Under a small belt conveyor in a food-packing cell, rinse water and scraps must be caught before they reach the floor. The belt is rinsed at low pressure every shift.

Distances across are from the cell's door-side face:
- The conveyor's side plates stand at 123 and 477 mm, with folded feet out to 81 and 519 mm, and its gearmotor reaches out to 585 mm. All of that drips.
- Conveyor legs limit the room to between 62 and 658 mm.
- Two levelling feet have 20 mm stems that stand up to 140 mm above the floor. They are centred at 72 mm, 55 and 1090 mm from the front rail.
- Lengthwise the part fits between two frame rails, 1205 mm apart, whose faces run from 100 to 150 mm above the floor. They may serve as its ends.
- Cables pass at 150 mm and above; less than 500 mm across, only above 400 mm.
- Water must leave at one place near the rear, into a hose or bucket.

One per cell, 25 a year.

Since the two rails can close the ends, the pan is an open channel: one sheet of 2 mm 304, laser-cut and folded three times. It needs no corner seams, and its ends are welded to the rails.

The channel is 490 mm wide and runs from 110 to 600 mm, past the side plates on one side and the gearmotor on the other, and clear of the legs and the stems. The outer 29 mm of the door-side foot overhang it, and the side plate's water runs off just there, so the channel alone would miss those drops. The stems keep it from simply being wider. So its door-side lip has a flap, folded outward from the top edge, that reaches 40 mm out and 25 mm up. This ends at 70 mm, passes at least 13 mm over the stems and leads the drops in. Its ends rise past the rails' tops and are open there, but at 32 degrees the water runs across it into the pan, not along it. The lips are 30 mm high. With the pan's fall they end 135 to 145 mm up, below the rails' tops and the cables. The flap rises to 171 mm, where cables pass only above 400 mm. The bends have an inside radius of 2 mm, which a cloth can follow.

A 30 mm drain hole sits on the centreline, 60 mm from the rear rail. The floor has no fall of its own, and set level it would hold water along its whole length. So the pan is welded in with its underside 115 mm up at the front and 105 mm at the rear; its ends still meet the rails' faces inside their 5 mm corner radii. Most of the water then runs to the hole, but a film stays behind and has to be wiped out.

A bare hole would give a hose nothing to hold on to, and the rails leave only 100 mm of height for a bucket. So a 90 degree elbow of 33.7 x 2 mm pipe, 38 mm in radius and with a 30 mm straight end, is welded under the hole. It is turned toward the door side: turned to the rear it would reach 68 mm, and catch on the rail as the pan is lowered in. Its outlet lies 67 mm above the floor, low enough for a hose to leave under the rail.

The model, in OpenSCAD:

```openscad
// Drip pan. x runs from the front rail to the rear one; y = 0 is the pan's centreline, 355 from the cell's door-side face; z = 0 is its underside, drawn level; it is welded in 115 above the floor at the front and 105 at the rear.

$fn = 96;
eps = 0.01;

LENGTH = 1305;
TUBE = 50;
PAN_Y = [110, 600];
PAN_LIP = 30;
PAN_T = 2;
DRAIN_D = 30;
FLAP = [40, 25];  // out and up from the door-side lip, over the levelling feet's stems
PIPE = [33.7, 2];  // the drain's elbow, which takes a hose
ELBOW_R = 38;
ELBOW_END = 30;

LONG = LENGTH - 2 * TUBE;

half = (PAN_Y[1] - PAN_Y[0] - PAN_T) / 2;
t = PAN_T;
drain_x = LONG - 2 * DRAIN_D;

function unit(v) = v / norm(v);
function left(v) = [-v.y, v.x];
function reverse(list) = [for (i = [len(list) - 1 : -1 : 0]) list[i]];

// The arc at corner b of a line a-b-c rounded to radius r, shifted d to its left
function bend(a, b, c, r, d, steps = 24) =
    let (
        u = unit(b - a),
        v = unit(c - b),
        turn = atan2(cross(u, v), u * v),
        centre = b + (v - u) * r / abs(sin(turn)),
        reach = d - sign(turn) * r,
        start = atan2(u.y, u.x)
    )
    [for (i = [0 : steps])
        let (h = start + turn * i / steps)
        centre + reach * [-sin(h), cos(h)]];

// One face of the folded sheet, d to the left of its middle
function face(points, r, d) =
    let (n = len(points) - 1)
    concat(
        [points[0] + d * left(unit(points[1] - points[0]))],
        [for (i = [1 : n - 1])
            each bend(points[i - 1], points[i], points[i + 1], r, d)],
        [points[n] + d * left(unit(points[n] - points[n - 1]))]
    );

// The section of a folded sheet whose middle runs through points; inside is its bends' radius, in thicknesses.
module strip(points, t, inside = 1) {
    r = (inside + 0.5) * t;
    polygon(concat(face(points, r, -t / 2), reverse(face(points, r, t / 2))));
}

module pipe_section() {
    difference() {
        circle(d = PIPE[0]);
        circle(r = PIPE[0] / 2 - PIPE[1]);
    }
}

module pan() {
    difference() {
        rotate([90, 0, 90])
            linear_extrude(LONG)
                strip([
                    [-half - FLAP[0], PAN_LIP + FLAP[1]],
                    [-half, PAN_LIP],
                    [-half, t / 2],
                    [half, t / 2],
                    [half, PAN_LIP]
                ], t);
        translate([drain_x, 0, -eps])
            cylinder(d = DRAIN_D, h = t + 2 * eps);
    }
}

// The elbow is welded on under the hole; its straight end points to the door side
module elbow() {
    translate([drain_x, -ELBOW_R, 0])
        rotate([0, 90, 0])
            rotate_extrude(angle = 90)
                translate([ELBOW_R, 0])
                    pipe_section();
    translate([drain_x, -ELBOW_R, -ELBOW_R])
        rotate([90, 0, 0])
            linear_extrude(ELBOW_END)
                pipe_section();
}

union() {
    pan();
    elbow();
}
```
